Two uprights, 35 mm square and 1,100 mm apart, need a horizontal member at the bottom and another at the top to close a machine guard's front. The lower one carries the edge of a 4 mm panel of about 6.5 kg, the upper one holds the edge of a 6 mm pane; both sheets sit in rubber. No sheet adjoins the outer side, which is free at the top and at the bottom rests on the machine's steel base over the last 85 mm at each end. An M6 countersunk screw, 50 mm long, comes through the middle of each upright into the end of the member, which should be flush with the uprights. The guard stands indoors, and the yearly need is 24.

One piece can serve top and bottom if it is simply turned over, so it has one slot and is otherwise symmetrical.

It is cut from 35 x 35 mm slotted profile in 6063-T6, 1,100 mm long with square ends that butt against the uprights. The slot, 8 mm wide and 12 mm deep, takes either sheet with rubber to suit. The outer side is closed, since no sheet goes there and an open slot would gather dirt.

The profile has a 5 mm port along its centre. Tapped M6 for 22 mm at both ends, it receives the 15 mm of screw that comes out of the upright, so the joint needs no bracket and nothing shows inside.

The finished rail is anodised.

The part in CadQuery (millimetres):

```python
"""Front edge rail."""

import cadquery as cq

HALF = 585
PROFILE = 35
INNER = HALF - PROFILE
SLOT_W = 8
SLOT_DEPTH = 12
PORT_D = 5
PROFILE_WALL = 3
PROFILE_WEB = 13
PROFILE_EDGE = 1
MID = PROFILE / 2
FRONT_SPAN = 2 * INNER


def profile_points(slots):
    """Outline and voids of the guard profile, with a panel slot on +x, or on both sides."""
    edge, lip, floor, inside = MID - PROFILE_EDGE, SLOT_W / 2, MID - SLOT_DEPTH, MID - PROFILE_WALL
    plain = [(edge, -MID), (MID, -edge), (MID, edge), (edge, MID)]
    slotted = plain[:2] + [(MID, -lip), (floor, -lip), (floor, lip), (MID, lip)] + plain[2:]
    void = [(-inside, PROFILE_WEB / 2), (inside, PROFILE_WEB / 2), (inside, inside), (-inside, inside)]
    return slotted + [(-x, -y) for x, y in (slotted if slots == 2 else plain)], [void, [(-x, -y) for x, y in void]]


length = FRONT_SPAN
slots = 1

points, voids = profile_points(slots)
piece = (
    cq.Workplane("XY")
    .polyline(points).close()
    .polyline(voids[0]).close()
    .polyline(voids[1]).close()
    .moveTo(0, 0).circle(PORT_D / 2)
    .extrude(length)
)
piece = piece.faces("<Z").workplane(origin=(0, 0, 0)).hole(6, 22)
piece = piece.faces(">Z").workplane(origin=(0, 0, length)).hole(6, 22)

result = piece
```
